- Joins a robot's hand to its wrist flange, and closes the gap round the last joint. Datum: the flange's face; up is toward the arm.
- Flange: 20 recess 3.5 deep, but 2.3 within 12 across, four M5 threads 6 deep on a 31.5 circle, a 5 pin standing out 5 at radius 15.75, midway between two threads.
- Above it the joint is 45 across from 1 up, and from 21 up it has a rim of 56, with screw heads down to 18.5. None of this turns with the hand. The wrist's casing starts at 28.
- Palm below: a socket 15.1 square with corners turned to 18.1, from 5 to 30.5 down; its M3 screws enter the side opposite the pin, at 18 and 25.
- An M8 x 0.5 tool socket screws in and faces sideways; its back is 5 across and reaches 6 in.
- Cables of 5 and 2 mm pass into the palm.
- Peaks: 100 N sideways, 95 below; 20 N·m twist. 200 a year.

The piece is a cup with a stub under it, so it is turned from 6061-T6 bar. A mill then clears the floor round the pilot and squares the stub.

The cup is 60 outside and 56.8 inside, which clears the fixed rim by 0.4. It ends at 27, 1 mm short of the wrist's casing. The tool socket goes through its wall at 13 up, so its back passes under the screw heads and stops 1.5 from the joint.

The floor is 5 mm. Its pilot enters the recess by 2, and four countersunk M5 screws lie flush under it, so the palm can sit against it. A groove leads the socket's cable to the middle, where both cables share an 8 mm bore.

The stub is 14.9 square, so the palm can't turn on it. At 20 N·m its shear, clear of the screw holes, is about 31 MPa, low for this alloy.

The part in CadQuery (millimetres):

```python
"""Hand adapter."""

import cadquery as cq

SLIP = 0.02
LEAD_IN = 0.5
CLEARANCE = {2: 2.4, 2.5: 2.9, 3: 3.4, 4: 4.5, 5: 5.5, 6: 6.6, 8: 9}
SUNK_HEAD = 2.24  # ISO 10642: head over thread diameter
OUT_PILOT = 20
OUT_SPIGOT = 2
DOWEL_HOLE = 5.1  # the pilot centres the adapter, the pin only clocks it
JOINT_14 = dict(out_pcd=31.5, out_screws=4)
ADAPTER = dict(d=60, bore=56.8, top=27, floor=5, stub=18, square=15, end=-30, socket_z=13, screws=(-18, -25), groove=(6.4, 2.4, 24.5))


def adapter_profile():
    a, stub, pilot = ADAPTER, (ADAPTER["stub"] - 0.1) / 2, (OUT_PILOT - SLIP) / 2
    return [
        (4, a["end"]),
        (stub - LEAD_IN, a["end"]),
        (stub, a["end"] + LEAD_IN),
        (stub, -a["floor"]),
        (a["d"] / 2 - 2, -a["floor"]),
        (a["d"] / 2, 2 - a["floor"]),
        (a["d"] / 2, a["top"]),
        (a["bore"] / 2, a["top"]),
        (a["bore"] / 2, 0),
        (pilot, 0),
        (pilot, OUT_SPIGOT - LEAD_IN),
        (pilot - LEAD_IN, OUT_SPIGOT),
        (4, OUT_SPIGOT),
    ]


part = cq.Workplane("XZ").polyline(adapter_profile()).close().revolve(360, (0, 0, 0), (0, 1, 0))

flats = (
    cq.Workplane("XY", origin=(0, 0, ADAPTER["end"]))
    .circle(ADAPTER["stub"])
    .rect(ADAPTER["square"] - 0.1, ADAPTER["square"] - 0.1)
    .extrude(-ADAPTER["floor"] - ADAPTER["end"])
)
part = part.cut(flats)

# countersunk screws, flush with the underside, and the dowel
underside = cq.Workplane(cq.Plane(origin=(0, 0, -ADAPTER["floor"]), xDir=(1, 0, 0), normal=(0, 0, -1)))
part = (
    part.copyWorkplane(underside)
    .polarArray(JOINT_14["out_pcd"] / 2, 180 / JOINT_14["out_screws"], 360, JOINT_14["out_screws"])
    .cskHole(CLEARANCE[5], 5 * SUNK_HEAD, 90)
    .copyWorkplane(cq.Workplane("XY"))
    .pushPoints([(JOINT_14["out_pcd"] / 2, 0)])
    .hole(DOWEL_HOLE, ADAPTER["floor"])
)

width, depth, reach = ADAPTER["groove"]  # for the tool socket's cable
part = (
    part.copyWorkplane(cq.Workplane("XY", origin=(-reach / 2, 0, OUT_SPIGOT)))
    .slot2D(reach + width, width)
    .cutBlind(-(OUT_SPIGOT + depth))
)

part = (
    part.copyWorkplane(cq.Workplane("YZ", origin=(-ADAPTER["d"] / 2, 0, ADAPTER["socket_z"])))
    .circle(8 / 2)
    .cutBlind(5)
    .copyWorkplane(cq.Workplane("YZ", origin=(-ADAPTER["stub"] / 2, 0, 0)))
    .pushPoints([(0, z) for z in ADAPTER["screws"]])
    .circle(3 / 2)
    .cutBlind(ADAPTER["stub"] / 2)
)

result = part
```
